Two of these bars span the base of a benchtop robot and carry the bed of its moving table; we need 600 a year. Measured from the bar's middle, with its top face as datum, the side members' ledges lie over that face from 200 to 211 mm out, where their webs begin, and the bar hangs from each by two M4 screws from above at 205.5 mm, 24 mm apart, with a 6 mm dowel at 205 mm; the bed rests on the same face with M5 screws from above at ±26 mm and 6 mm dowels at ±40 mm, and two deck posts stand at ±66 mm, held by M4 screws from below. The moving load puts up to 147 N on one bar, which may sag no more than 0.2 mm, and cables cross 13.5 mm below the top face.

Stiffness within 13.5 mm of height decides this part. Bright flat bar, 40 x 12 mm in S235, has I = 40 x 12³ / 12 = 5,760 mm⁴. With 147 N at mid-span over 411 mm it sags 0.18 mm. The real load enters through the bed on both sides of the middle, so this is on the safe side. Aluminium of the same size would sag about 0.5 mm.

The bar is sawn to 421 mm, which leaves 0.5 mm to each web. Its bright faces need no milling. All holes are drilled, reamed and tapped in one set-up, because the dowel holes set the table's travel square to the bridge. The dowel holes are blind, 9 mm deep before the drill point, so a dowel can't be driven through. The M4 and M5 threads run right through; the deck posts get 4.5 mm clearance holes. Zinc plating protects the steel, with fits and threads masked.

CAD program (CadQuery, mm):

```python
"""Cross bar."""

import cadquery as cq

CLEAR = {3: 3.4, 4: 4.5, 5: 5.5, 6: 6.6}
DOWEL_D = 6
DOWEL_IN = 7
DRILL_POINT = 0.3  # length of a 118 degree point, in diameters
BASE_W = 440
SIDE_X = BASE_W / 2
SIDE_W = 20
SIDE_WEB = 9
BED_SCREW_V = 26
BAR_W = 40
BAR_T = 12
BAR_END = SIDE_X - SIDE_WEB - 0.5
BAR_SCREW_X = SIDE_X - (SIDE_W + SIDE_WEB) / 2
BAR_SCREW_Y = 12
BAR_DOWEL_X, BED_DOWEL_V = 205, 40  # the bars are dowelled to side members and bed, which sets Y square to X
DECK_POSTS = [(-66, 0), (66, 0)]


def dowel_hole(d=DOWEL_D):
    """Blind H7 hole for a dowel, down from the origin."""
    core, end = round(d - 0.2, 1), DOWEL_IN + 2
    return (
        cq.Workplane("XZ")
        .polyline([
            (0, 0),
            (d / 2 + 0.3, 0),
            (d / 2, -0.3),
            (d / 2, 0.5 - end),
            (core / 2, 0.5 - end),
            (core / 2, -end),
            (0, -end - DRILL_POINT * core),
        ])
        .close()
        .revolve(360, (0, 0), (0, 1))
    )


bar = (
    cq.Workplane("XY", origin=(0, 0, -BAR_T))
    .box(2 * BAR_END, BAR_W, BAR_T, centered=(True, True, False))
    .faces(">Z")
    .workplane(origin=(0, 0, 0))
    .tag("top")
    .rarray(2 * BAR_SCREW_X, 2 * BAR_SCREW_Y, 2, 2)
    .hole(4)
    .workplaneFromTagged("top")
    .pushPoints([(-BED_SCREW_V, 0), (BED_SCREW_V, 0)])
    .hole(5)
    .workplaneFromTagged("top")
    .pushPoints(DECK_POSTS)
    .hole(CLEAR[4])
)

for x in (-BAR_DOWEL_X, -BED_DOWEL_V, BED_DOWEL_V, BAR_DOWEL_X):
    bar = bar.cut(dowel_hole().translate((x, 0, 0)))

result = bar
```
